An M10 screw must clamp a thick plate to the outside of a hollow column without squeezing the column flat. Your part carries the screw's force through the column.

From the column's left outer face: the left wall runs from 0 to 3 mm and has an 11 mm wide vertical slot for the screw. The right wall runs from 55 to 58 and has a 19 mm wide slot, which the part passes through. A washer of 10.5 mm bore and 20 mm outside diameter presses on its right end and must not touch the right wall. The part has to move 20 mm up and down with the screw when the height is set.

Pushing the robot's head tries to open the joint with 1.3 kN per screw; the screws are tightened to 5 kN. Each robot takes two, so 80 a year.

This is a plain tube in compression, turned from 303 bar, which machines well and needs only passivating.

It starts at the inside of the left wall, at 3 mm, and must stand clear of the right wall's outer face at 58. I make it 56 mm long, so it ends 1 mm proud and the washer presses on the sleeve alone.

The outside is 18 mm, giving 0.5 mm each side in the 19 mm slot. It also has to bridge the 11 mm slot in the left wall, where it bears on 3.5 mm at each side. With its 0.5 mm edge chamfer that leaves about 54 mm² of contact: 5 kN gives 93 MPa, which stainless sheet bears. The 10.5 mm bore passes the M10 screw, and the tube itself sees only 30 MPa.

CAD program (OpenSCAD, mm):

```openscad
// Clamp sleeve. z = 0 is its left end, 3 mm from the column's left outer face; z runs to the right, toward the washer.

$fn = 96;

LEAD = 0.5;  // chamfer of the outer edge at both ends
COL_W = 58;
COL_T = 3;
SLEEVE_D = 18;
SLEEVE_L = COL_W - COL_T + 1;
SCREW_D = 10.5;
eps = 0.01;

// A cylinder along z with both outer edges chamfered.
module turn(d, length, edge) {
    r = d / 2;
    rotate_extrude()
        polygon([
            [0, 0],
            [r - edge, 0],
            [r, edge],
            [r, length - edge],
            [r - edge, length],
            [0, length]
        ]);
}

difference() {
    turn(SLEEVE_D, SLEEVE_L, LEAD);

    // screw
    translate([0, 0, -eps])
        cylinder(d = SCREW_D, h = SLEEVE_L + 2 * eps);
}
```
